The ribbon is the backbone of a soft gripper finger that curls under water pressure and springs straight without it. All positions run from the finger's root end.

- Palm: a socket of 4.5 mm at 9.5, through a wall at least 3 mm thick, supplies the water. The root lies flat on the palm between guides 10.3 mm apart, and a clip presses it down. The joint must seal at 130 kPa and pull apart by hand.
- Inner face: a fibre sheet, 10 mm wide and 0.3 thick, from 13 to 150, flush.
- Outer face: a soft membrane, 10 mm wide, is bonded on. Its hollow, 6.5 mm wide, starts at 29 and must be fed from the socket.
- Far end, at 150: a tip piece with a tongue 6.5 × 0.5 mm, 4 long. It has two half-round pips of R0.7, 1.6 mm back from 150 and 1.6 either side, under the tongue.
- Sixty a year, in sea water.

Springing back straight asks for rubber moulded straight, so the ribbon is Shore 40 A silicone, 2 mm thick, pressed onto its fibre sheet in a flat mould. The sheet lies in a bed 0.3 mm deep.

The seal is part of the ribbon: a hollow plug of 5 mm with a 2 mm feed hole. In the 4.5 mm socket its 1.5 mm wall is squeezed by a sixth, and water inside presses it outward. It is 3.5 mm long, with a 0.5 mm chamfer to start it.

A channel 6.5 mm wide and 0.5 deep leads from the feed hole to the far end, where the tongue fills it flush. It leaves rims of 1.75 mm on each side for the membrane's bond. Its head is round and surrounds the feed hole. Two seats of R0.75 take the tip's pips with 0.05 mm of play, so that the tip stays in place while the bond cures.

CAD program (build123d, mm):

```python
"""Finger ribbon."""

from build123d import *

FINGER_L, FINGER_W = 152, 10
RIBBON_T = 2  # Shore 40 A: the ribbon helps the membrane's arch, the main spring that opens the finger
FIBRE_T, FIBRE_FROM = 0.3, 13
CHANNEL_W, CHANNEL_H, CHANNEL_FROM = 6.5, 0.5, 6.5
FEED_AT, FEED_D, PLUG_D, PLUG_L, PLUG_CHAMFER = 9.5, 2, 5, 3.5, 0.5
TIP_L = 2
PIP_R, PIP_AT, PIP_PITCH, PIP_PLAY = 0.7, 1.6, 3.2, 0.05  # two round pips locate the tip while its bond cures
RIBBON_L = FINGER_L - TIP_L
HUNG = (Align.CENTER, Align.CENTER, Align.MAX)
ALONG = (Align.MIN, Align.CENTER, Align.MIN)

with BuildPart() as ribbon:
    Box(RIBBON_L, FINGER_W, RIBBON_T, align=ALONG)
    # Bed of the nanofibre sheet
    with Locations((FIBRE_FROM, 0, 0)):
        Box(RIBBON_L, FINGER_W, FIBRE_T, align=ALONG, mode=Mode.SUBTRACT)
    # Channel, from its round head to the open end
    with BuildSketch(Plane.XY.offset(RIBBON_T)):
        with Locations((CHANNEL_FROM + RIBBON_L / 2, 0)):
            SlotOverall(RIBBON_L, CHANNEL_W)
    extrude(amount=-CHANNEL_H, mode=Mode.SUBTRACT)
    # Plug, with the feed hole through it
    with Locations((FEED_AT, 0, 0)):
        Cylinder(PLUG_D / 2, PLUG_L, align=HUNG)
    chamfer(ribbon.edges().group_by(Axis.Z)[0], PLUG_CHAMFER)
    with Locations((FEED_AT, 0, RIBBON_T)):
        Hole(FEED_D / 2)
    # Seats of the tip's pips
    with Locations((RIBBON_L - PIP_AT, 0, RIBBON_T - CHANNEL_H)), GridLocations(0, PIP_PITCH, 1, 2):
        Sphere(PIP_R + PIP_PLAY, mode=Mode.SUBTRACT)

result = ribbon.part
```
